Body of a 305 g classroom robot, 200 a year, tooling under $1,000. It carries the following, fitted by hand. Millimetres: x from centre, y rearward, z from ground.

- Deck board: 113.8 wide, 58.6 ahead of y −23.5; y −42.2 to 46.6; z 35 to 36.6; 3.2 holes at (±53, −14.8), (±25.4, −38.6).
- Gearmotors: 12 high, 10 wide, 24 long, outer faces x ±48, axis y 28.5, z 17. Clips 10.6 wide at x ±42.8 straddle them, legs 14 apart, hooking inward 2 above the axis.
- Wheels: 34 x 6.5 at x ±55.
- Ball caster: y −28, flange 17 across, z 11.1 to 13.6.
- Battery holder: 61.5 wide, y −36.1 to 21.4, z 15 to 31.
- Distance sensor: 25.4 x 12.7 x 1.6, front y −41.6, centre z 27.
- Sensor pods: x ±48, against face y −27, dovetail fingers 12 apart, necks 3.7.
- Six 1.1 leads leave rearward, 5.08 apart.
- Students' add-ons, 50 g, any side.

So many seats in one body, at 200 a year and almost no tooling money, call for a filament print. I use PETG, which bends enough for snaps, and print it floor down. The walls are 3 mm and the floor 2 mm.

The board rests on posts with 2.8 mm pegs, and a lip on each side wall reaches 0.6 mm over its edge. Each motor lies in a cradle with 0.15 mm of play on its flats, which take the torque; recesses in the cradle's sides catch the clip. The wheel arches have an 18 mm radius, 1 mm clear of the tyre, and 0.6 mm at their flattened crowns.

The caster pushes up against a bridge between the battery ribs. Two thin beams, 1.1 mm thick and held at both ends, spring aside and put a 0.8 mm ledge under its flange. Two hooks catch the battery holder, and a comb with 0.9 mm slots pinches the leads.

The pods' dovetail pitch sets the slots: 4 mm mouths, 12 mm apart. I repeat them round all the walls for add-ons, 1.8 mm deep at most, so at least 1 mm of wall remains.

CAD program (build123d, mm):

```python
"""Chassis."""

import math
from build123d import *

UNDERSIDE = 9
FLOOR_TOP = UNDERSIDE + 2
DECK = 35  # underside of the main board
PCB = 1.6
DECK_TOP = DECK + PCB
WALL_TOP = 38
REAR_WALL_TOP = 32  # the six leads pass over it
WALL = 3
HALF_WIDTH, NOSE_HALF = 59.5, 34
REAR_Y, SHOULDER_Y, NOSE_Y = 49.5, -27, -44.5
SIDE_IN, NOSE_SIDE_IN = HALF_WIDTH - WALL, NOSE_HALF - WALL
REAR_IN, SHOULDER_IN, NOSE_IN = REAR_Y - WALL, SHOULDER_Y + WALL, NOSE_Y + WALL
CORNER_R, EDGE_BREAK = 1.5, 0.4
PLAY, SNUG = 0.2, 0.1  # between a printed face and what slides past it, or what it locates
BARB = 0.5
LEDGE, LAYER = 0.35, 0.2  # a square catch is printed as two ledges, each one layer high
CRUSH, CRUSH_R = 0.04, 0.8  # a crush rib stands this far into what it holds
RIB, SLIT = 1.6, 0.9
SLOT_PITCH, SLOT_MOUTH, SLOT_DEPTH, SLOT_SHALLOW, SLOT_CORNER = 12, 4, 1.8, 1.5, 0.3
SLOT_FLARE = 0.5  # a side, for each millimetre of depth
SLOT_X = [SLOT_PITCH * (k + 0.5) for k in range(5)]
SIDE_SLOT_Y = [-21 + SLOT_PITCH * k for k in range(3)]
FLANK_SLOT_Y = -36.5
SIDE_SLOT_STEP = 32.4
SLOT_ENTRY_W, SLOT_ENTRY_Z = 6.6, (21.4, 32.6)  # the outer rear slots are entered from behind, through a window
PEG_D = 2.8
HOLE_X = 53
SIDE_PEG_Y = -14.8
NOSE_PEG_X, NOSE_PEG_Y = 25.4, -38.6
SPARE_PEG_Y, SPARE_PAD_X = 48.1, 48.5
POST = 6
LIP_Y, LIP_RUN_OUT = (-2, 28), 14  # a lip reaches 0.6 over the board and fades toward the stiff corners; 22 N on the wall frees it
REAR_RIB_X = 21.4
WINDOW_W, WINDOW_H, WINDOW_Z = 10, 6, 27
NOTCH_X, NOTCH_Z, RIM_HALF, RIM_T = (10, 19.5), 33, 14, 1.2
AXLE_Y = 28.5
WHEEL_D = 34
AXLE_Z = WHEEL_D / 2
ARCH_R, ARCH_CROWN = 18, 34.6
BOSS_D = 5.6
MOTOR_D, MOTOR_FLATS, GEARBOX_L, CAN_L, CAP_L = 12, 10, 9, 13.8, 1.2
MOTOR_FACE_X = 48
MOTOR_END_X = MOTOR_FACE_X - GEARBOX_L - CAN_L - CAP_L
WELL_TOP, WELL_WALL, GEARBOX_END_PLAY = 30, 2, 0.3
WELL_X = MOTOR_FACE_X + GEARBOX_END_PLAY + WELL_WALL
CRADLE_HALF, CRADLE_TOP, MOTOR_PLAY = 6.9, AXLE_Z + MOTOR_D / 2, 0.15
CLIP_W = 10.6
CLIP_X = WELL_X - WELL_WALL - PLAY - CLIP_W / 2
CLIP_CATCH_Z, CLIP_FOOT_Z = 19, 17
CASTER_Y = -28
CUP_FLANGE_D = 17
CUP_TOP = 13.6
CUP_BEVEL = 1
BRIDGE_HALF, SEAT_BEAM, SEAT_BEAM_H, SEAT_BARB, SEAT_BARB_W = 6.4, 1.1, 4.4, 0.8, 8
HOLDER_W = 61.5
HOLDER_L = 57.5
HOLDER_H = 16
HOLDER_Z, HOLDER_RIB_X, HOLDER_SIDE_H, CELL_RIB_Y = 15, 20, 12, (-12, 10)
HOLDER_TOP = HOLDER_Z + HOLDER_H  # the holder lies back upward, so that plastic stands between the cells and the board's lead ends
HOOK_W, HOOK_ROOT, HOOK_T, HOOK_HEAD, HOOK_TAB = 16, 3, 1.8, 2, 1.4
HOLDER_Y = AXLE_Y - CRADLE_HALF - PLAY - HOLDER_L / 2
CELL_PITCH = 14.7
CELL_X = [CELL_PITCH * (1.5 - k) for k in range(4)]
TOF_W = 25.4
TOF_H = 12.7
TOF_Y = -41.6
POD_X = (SLOT_X[3] + SLOT_X[4]) / 2
POD_H = 13
POD_TOP = UNDERSIDE + POD_H
FINGER_PLAY = 0.15
POD_GAP = FINGER_PLAY / SLOT_FLARE
DETENT, DETENT_W, DETENT_SLOPE = 0.45, 3, 25  # both ramps lie this many degrees off the pull, so neither locks itself
DETENT_RUN = (DETENT + POD_GAP) / math.tan(math.radians(DETENT_SLOPE))
PITCH = 2.54
BOARD_HALF = 56.9
BOARD_REAR = 46.6
TERMINAL_PITCH = 5.08
LEAD_D = 1.1
COMB_Y, COMB_TOP, COMB_SLOT, COMB_LEAD_Z = (35, 38), 19, 0.9, 14.6  # its slots pinch the six leads
ON = (Align.CENTER, Align.CENTER, Align.MIN)
HUNG = (Align.CENTER, Align.CENTER, Align.MAX)
BOTH = (1, -1)


def row(count, pitch=PITCH):
    """Points along x, centred."""
    return [(pitch * (k - (count - 1) / 2), 0) for k in range(count)]


def span(x0, x1, y0, y1, mode=Mode.ADD):
    """A rectangle of the open sketch, by its edges."""
    with Locations(((x0 + x1) / 2, (y0 + y1) / 2)):
        Rectangle(abs(x1 - x0), abs(y1 - y0), mode=mode)


def block(x0, x1, y0, y1, z0, z1, mode=Mode.ADD):
    """A box of the open part, by its faces."""
    with Locations(((x0 + x1) / 2, (y0 + y1) / 2, (z0 + z1) / 2)):
        Box(abs(x1 - x0), abs(y1 - y0), abs(z1 - z0), mode=mode)


def outline(*points, mode=Mode.ADD):
    """A polygon of the open sketch, whichever way round its corners are given."""
    turning = sum(a[0] * b[1] - a[1] * b[0] for a, b in zip(points, points[1:] + points[:1]))
    Polygon(*(points if turning > 0 else points[::-1]), align=None, mode=mode)


def mirrored(points):
    """The corners of a symmetric outline from those of its +x half."""
    return [*points, *[(-x, y) for x, y in reversed(points)]]


def top_edges(shape):
    return shape.edges().group_by(Axis.Z)[-1]


def dovetail(mouth, depth):
    """Corners of a dovetail that opens on y = 0 and widens toward +y."""
    return mirrored([(mouth / 2, 0), (mouth / 2 + SLOT_FLARE * depth, depth)])


def slot_room(top=WALL_TOP, step=None, entry=False):
    """An accessory slot, blind at the floor; above step it is shallower, and an entry is a window a little wider than its back."""
    with BuildPart() as room:
        with BuildSketch(Plane.XY.offset(FLOOR_TOP)) as plan:
            outline(*dovetail(SLOT_MOUTH, SLOT_DEPTH))
            fillet(plan.vertices().group_by(Axis.Y)[-1], SLOT_CORNER)
        extrude(amount=top - FLOOR_TOP)
        if step:
            with BuildSketch(Plane.YZ):
                outline((SLOT_DEPTH, step), (SLOT_DEPTH, top), (SLOT_SHALLOW, top), (SLOT_SHALLOW, step + SLOT_DEPTH - SLOT_SHALLOW))
            extrude(amount=SLOT_MOUTH, both=True, mode=Mode.SUBTRACT)
        if entry:
            block(-SLOT_ENTRY_W / 2, SLOT_ENTRY_W / 2, 0, SLOT_DEPTH, *SLOT_ENTRY_Z)
    return room.part


def square_catch(face, z):
    """Corners of a catch that stands out from x = face toward -x: two flat ledges from z upward, then a land."""
    return [(face, z), (face - LEDGE, z), (face - LEDGE, z + LAYER), (face - 2 * LEDGE, z + LAYER), (face - 2 * LEDGE, z + 2 * LAYER)]


def crush_ribs(points, top):
    """Round ribs of the open part, from the floor up, with a pointed lead-in."""
    with Locations(*[(x, y, FLOOR_TOP) for x, y in points]):
        Cylinder(CRUSH_R, top - FLOOR_TOP, align=ON)
    with Locations(*[(x, y, top) for x, y in points]):
        Cone(CRUSH_R, CRUSH_R / 4, 2, align=ON)


def arch(grow=0):
    """The opening for a wheel in the side wall, flat at its crown."""
    radius = ARCH_R + grow
    with BuildSketch() as opening:
        with Locations((AXLE_Y, AXLE_Z)):
            Circle(radius)
        span(AXLE_Y - radius, AXLE_Y + radius, -radius, AXLE_Z)
        span(AXLE_Y - radius, AXLE_Y + radius, ARCH_CROWN, WALL_TOP, Mode.SUBTRACT)
    return opening.sketch


def deck_lip():
    """The catch along the top of a side wall, with a lead-in of 35 degrees."""
    face, front, rear = BOARD_HALF + SNUG, LIP_Y[0] - LIP_RUN_OUT, LIP_Y[1] + LIP_RUN_OUT
    tip = face - 2 * LEDGE
    with BuildPart() as lip:
        with BuildSketch(Plane.XZ.offset(-front)):
            outline(*square_catch(face, DECK_TOP), (face, WALL_TOP))
        extrude(amount=front - rear)
        with BuildSketch():
            outline((face, front), (face, rear), (tip, LIP_Y[1]), (tip, LIP_Y[0]))
        extrude(amount=WALL_TOP, mode=Mode.INTERSECT)
    return lip.part


deep, side_slot, rear_slot = slot_room(), slot_room(step=SIDE_SLOT_STEP), slot_room(REAR_WALL_TOP, entry=True)
groove_x, gearbox_x = BOARD_HALF + SNUG, MOTOR_FACE_X - GEARBOX_L
pocket = MOTOR_FLATS / 2 + MOTOR_PLAY
with BuildPart() as chassis:
    # tub
    with BuildSketch(Plane.XY.offset(UNDERSIDE)) as plan:
        outline(*mirrored([(NOSE_HALF, NOSE_Y), (NOSE_HALF, SHOULDER_Y), (HALF_WIDTH, SHOULDER_Y), (HALF_WIDTH, REAR_Y)]))
        fillet([v for v in plan.vertices() if abs(v.X) > NOSE_HALF + 1 or v.Y < SHOULDER_Y - 1], CORNER_R)
    extrude(amount=WALL_TOP - UNDERSIDE)
    chamfer(chassis.edges().group_by(Axis.Z)[0] + top_edges(chassis), EDGE_BREAK)
    with BuildSketch(Plane.XY.offset(FLOOR_TOP)):
        outline(*mirrored([(NOSE_SIDE_IN, NOSE_IN), (NOSE_SIDE_IN, SHOULDER_IN), (SIDE_IN, SHOULDER_IN), (SIDE_IN, REAR_IN)]))
    extrude(amount=WALL_TOP, mode=Mode.SUBTRACT)
    split(bisect_by=Plane.YZ)  # the left half is built, then mirrored
    block(0, NOSE_SIDE_IN, NOSE_Y, NOSE_IN, DECK, WALL_TOP, Mode.SUBTRACT)
    block(0, SPARE_PAD_X, REAR_IN, REAR_Y, REAR_WALL_TOP, WALL_TOP, Mode.SUBTRACT)
    chamfer(chassis.edges().filter_by(Axis.X).sort_by_distance((0, REAR_IN, REAR_WALL_TOP))[0], EDGE_BREAK)
    block(0, SIDE_IN, REAR_IN, REAR_Y, DECK, WALL_TOP, Mode.SUBTRACT)

    # rebate for the board, and the lip that snaps over its edge
    block(SIDE_IN, groove_x, SHOULDER_IN, BOARD_REAR + PLAY, DECK, WALL_TOP, Mode.SUBTRACT)
    add(deck_lip())

    # wheel well and arch
    block(WELL_X - WELL_WALL, SIDE_IN, AXLE_Y - ARCH_R - WELL_WALL, REAR_IN, FLOOR_TOP, WELL_TOP)
    block(WELL_X, SIDE_IN, AXLE_Y - ARCH_R, REAR_IN, UNDERSIDE, WELL_TOP, Mode.SUBTRACT)
    extrude(Plane.YZ.offset(SIDE_IN) * arch(), WALL, mode=Mode.SUBTRACT)
    extrude(Plane.YZ.offset(HALF_WIDTH) * arch(EDGE_BREAK), -EDGE_BREAK, taper=45, mode=Mode.SUBTRACT)

    # motor cradle: the gearbox stands on the floor, between the well's wall and the can's saddle; two crush ribs centre the can's tail
    with BuildSketch(Plane.YZ.offset(MOTOR_END_X + CAP_L)):
        span(AXLE_Y - CRADLE_HALF, AXLE_Y + CRADLE_HALF, FLOOR_TOP, CRADLE_TOP)
        span(AXLE_Y - pocket, AXLE_Y + pocket, AXLE_Z, CRADLE_TOP, Mode.SUBTRACT)
    extrude(amount=WELL_X - WELL_WALL - MOTOR_END_X - CAP_L)
    chamfer([e for e in chassis.edges(Select.LAST).filter_by(Axis.X) if abs(e.center().Z - CRADLE_TOP) < 0.01], EDGE_BREAK)
    with BuildSketch(Plane.YZ.offset(MOTOR_END_X + CAP_L)):
        with Locations((AXLE_Y, AXLE_Z + MOTOR_PLAY)):
            Circle(MOTOR_D / 2 + MOTOR_PLAY)
        span(AXLE_Y - pocket, AXLE_Y + pocket, UNDERSIDE, AXLE_Z, Mode.INTERSECT)
    extrude(amount=CAN_L, mode=Mode.SUBTRACT)
    block(gearbox_x, WELL_X - WELL_WALL, AXLE_Y - pocket, AXLE_Y + pocket, FLOOR_TOP, AXLE_Z, Mode.SUBTRACT)
    rib_y = MOTOR_FLATS / 2 + CRUSH_R - CRUSH
    crush_ribs([(MOTOR_END_X + CAP_L + 2, AXLE_Y + s * rib_y) for s in BOTH], AXLE_Z + 3)
    with BuildSketch(Plane.YZ.offset(WELL_X)):
        with Locations((AXLE_Y, WELL_TOP)):
            SlotCenterToCenter(2 * (WELL_TOP - AXLE_Z), BOSS_D + 1, rotation=90)
            Rectangle(BOSS_D + 1, BOSS_D + 1, rotation=45)
    extrude(amount=-WELL_WALL, mode=Mode.SUBTRACT)
    with Locations(*[(CLIP_X, AXLE_Y + s * CRADLE_HALF, CLIP_CATCH_Z) for s in BOTH]):
        Box(CLIP_W + 2 * PLAY, 2 * (BARB + PLAY), CLIP_CATCH_Z - CLIP_FOOT_Z + 2 * PLAY, align=HUNG, mode=Mode.SUBTRACT)

    # posts under the board, and ribs under the battery holder, under its cells and beside it
    with BuildSketch(Plane.XY.offset(FLOOR_TOP)):
        span(HOLE_X - POST / 2, SIDE_IN, SIDE_PEG_Y - POST / 2, SIDE_PEG_Y + POST / 2)
        span(NOSE_PEG_X - POST / 2, NOSE_SIDE_IN, NOSE_IN, HOLDER_Y - HOLDER_L / 2 - PLAY)
        span(WELL_X - WELL_WALL, WELL_X + WELL_WALL, AXLE_Y - ARCH_R - WELL_WALL, AXLE_Y - ARCH_R)
        span(WELL_X - WELL_WALL, WELL_X, REAR_IN - WALL, REAR_IN)
        span(REAR_RIB_X - RIB / 2, REAR_RIB_X + RIB / 2, REAR_IN - WALL, REAR_IN)
    extrude(amount=DECK - FLOOR_TOP)
    block(0, HOLDER_RIB_X, AXLE_Y - CRADLE_HALF, AXLE_Y - CRADLE_HALF + RIB, FLOOR_TOP, HOLDER_Z + WALL)
    block(NOSE_SIDE_IN, NOSE_SIDE_IN + RIB, SHOULDER_IN, AXLE_Y - ARCH_R, FLOOR_TOP, HOLDER_TOP - HOLDER_SIDE_H + WALL)
    block(HOLDER_RIB_X - RIB, HOLDER_RIB_X, NOSE_IN, AXLE_Y - CRADLE_HALF, FLOOR_TOP, HOLDER_Z)
    for y in CELL_RIB_Y:
        block(0, CELL_X[0] + WALL, y - RIB / 2, y + RIB / 2, FLOOR_TOP, HOLDER_Z)
    with BuildSketch(Plane.XY.offset(DECK)):
        with Locations((HOLE_X, SIDE_PEG_Y), (NOSE_PEG_X, NOSE_PEG_Y), (HOLE_X, SPARE_PEG_Y)):
            Circle(PEG_D / 2)
    extrude(amount=PCB + PLAY)
    chamfer([e for e in chassis.edges(Select.LAST).filter_by(GeomType.CIRCLE) if e.center().Z > DECK_TOP], 0.3)

    # a hook on each side catches square over the holder's back; a fingernail on its tab draws it aside
    hook_x, head = HOLDER_W / 2 + SNUG, HOLDER_TOP + HOOK_HEAD
    back = hook_x + HOOK_T
    block(NOSE_SIDE_IN, NOSE_SIDE_IN + RIB, HOLDER_Y - HOOK_W / 2 - SLIT, HOLDER_Y + HOOK_W / 2 + SLIT, FLOOR_TOP, DECK, Mode.SUBTRACT)
    with BuildSketch(Plane.XZ.offset(-HOLDER_Y)):
        outline((hook_x, FLOOR_TOP), *square_catch(hook_x, HOLDER_TOP), (hook_x + SNUG, head), (back + HOOK_TAB, head),
                (back + HOOK_TAB, HOLDER_TOP + HOOK_TAB), (back, HOLDER_TOP), (hook_x + HOOK_ROOT, FLOOR_TOP))
    extrude(amount=HOOK_W / 2, both=True)

    # caster seat: a bridge between the battery ribs guides the cup's flange and bears on its bevel
    seat_r, throat_r, seat_x = CUP_FLANGE_D / 2 + SNUG, CUP_FLANGE_D / 2 - CUP_BEVEL, HOLDER_RIB_X - RIB
    block(0, seat_x, CASTER_Y - BRIDGE_HALF, CASTER_Y + BRIDGE_HALF, FLOOR_TOP, HOLDER_Z)
    with BuildSketch(Plane.XZ.offset(-CASTER_Y)):
        outline((0, UNDERSIDE), (seat_r + EDGE_BREAK, UNDERSIDE), (seat_r, UNDERSIDE + EDGE_BREAK), (seat_r, CUP_TOP - CUP_BEVEL - SNUG),
                (throat_r - PLAY, CUP_TOP + PLAY), (0, CUP_TOP + PLAY))
    revolve(axis=Axis((0, CASTER_Y, 0), (0, 0, 1)), mode=Mode.SUBTRACT)
    # before and behind it a tall beam, held at both ends, springs aside and snaps a square ledge under the flange
    beam_y, barb_y = seat_r + SNUG, CUP_FLANGE_D / 2 - SEAT_BARB
    for s in BOTH:
        block(0, seat_x, CASTER_Y + s * BRIDGE_HALF, CASTER_Y + s * (beam_y + SEAT_BEAM + SLIT), UNDERSIDE, FLOOR_TOP, Mode.SUBTRACT)
        block(0, seat_x, CASTER_Y + s * beam_y, CASTER_Y + s * (beam_y + SEAT_BEAM), UNDERSIDE, UNDERSIDE + SEAT_BEAM_H)
        with BuildSketch(Plane.YZ):
            outline(*[(CASTER_Y + s * y, z) for y, z in ((beam_y, UNDERSIDE), (beam_y, FLOOR_TOP), (barb_y, FLOOR_TOP), (barb_y, FLOOR_TOP - LAYER))])
        extrude(amount=SEAT_BARB_W / 2)

    # a comb holds the six leads, so that the deck's moves don't reach the motors' tags or the holder's rivets
    with BuildSketch(Plane.XZ.offset(-COMB_Y[0])):
        span(0, 3 * TERMINAL_PITCH + 1, FLOOR_TOP, COMB_TOP)
        with Locations(*[(x, COMB_TOP) for x, _ in row(6, TERMINAL_PITCH) if x > 0]):
            Rectangle(COMB_SLOT, 2 * (COMB_TOP - COMB_LEAD_Z) + LEAD_D, mode=Mode.SUBTRACT)
            outline((-LEAD_D, 0), (0, -2 * LEAD_D), (LEAD_D, 0), mode=Mode.SUBTRACT)
    extrude(amount=COMB_Y[0] - COMB_Y[1])

    # slot for the distance module behind the window
    tof_edge, tof_foot = TOF_W / 2 + PLAY, WINDOW_Z - TOF_H / 2
    block(tof_edge - RIB, tof_edge + RIB, NOSE_IN, TOF_Y + PCB + 1.3, FLOOR_TOP, NOTCH_Z)
    with BuildSketch(Plane.XY.offset(tof_foot)):
        span(0, tof_edge, TOF_Y - PLAY, TOF_Y + PCB + PLAY)
        span(0, tof_edge - RIB, NOSE_Y + RIB, NOSE_IN)
    extrude(amount=DECK, mode=Mode.SUBTRACT)
    block(0, RIM_HALF, NOSE_Y + RIM_T, NOSE_IN, NOTCH_Z, DECK, Mode.SUBTRACT)

    # accessory slots
    with Locations(*[Location((x, NOSE_Y)) for x in SLOT_X[1:3]], *[Location((x, SHOULDER_Y)) for x in SLOT_X[3:]],
                   *[Location((x, REAR_Y), 180) for x in SLOT_X[:3]], Location((NOSE_HALF, FLANK_SLOT_Y), 90)):
        add(deep, mode=Mode.SUBTRACT)
    with Locations(*[Location((HALF_WIDTH, y), 90) for y in SIDE_SLOT_Y]):
        add(side_slot, mode=Mode.SUBTRACT)
    with Locations(*[Location((x, REAR_Y), 180) for x in SLOT_X[3:]]):
        add(rear_slot, mode=Mode.SUBTRACT)
    # a dimple whose roof lies on the pod's detent
    crest_z = POD_TOP - DETENT_RUN
    with BuildSketch(Plane.YZ.offset(POD_X)):
        crest_y, foot = SHOULDER_Y + DETENT, crest_z - DETENT_RUN - PLAY
        outline((SHOULDER_Y - POD_GAP, POD_TOP), (crest_y, crest_z), (crest_y + PLAY, crest_z - 2 * PLAY), (crest_y + PLAY, foot), (SHOULDER_Y - POD_GAP, foot))
    extrude(amount=DETENT_W / 2 + 0.3, both=True, mode=Mode.SUBTRACT)
    mirror(about=Plane.YZ)

    # sensor window and the notch for the Qwiic lead
    with BuildSketch(Plane.XZ.offset(-NOSE_Y)):
        with Locations((0, WINDOW_Z)):
            SlotOverall(WINDOW_W, WINDOW_H)
        span(*NOTCH_X, NOTCH_Z, DECK)
    extrude(amount=-WALL, mode=Mode.SUBTRACT)

result = chassis.part
```
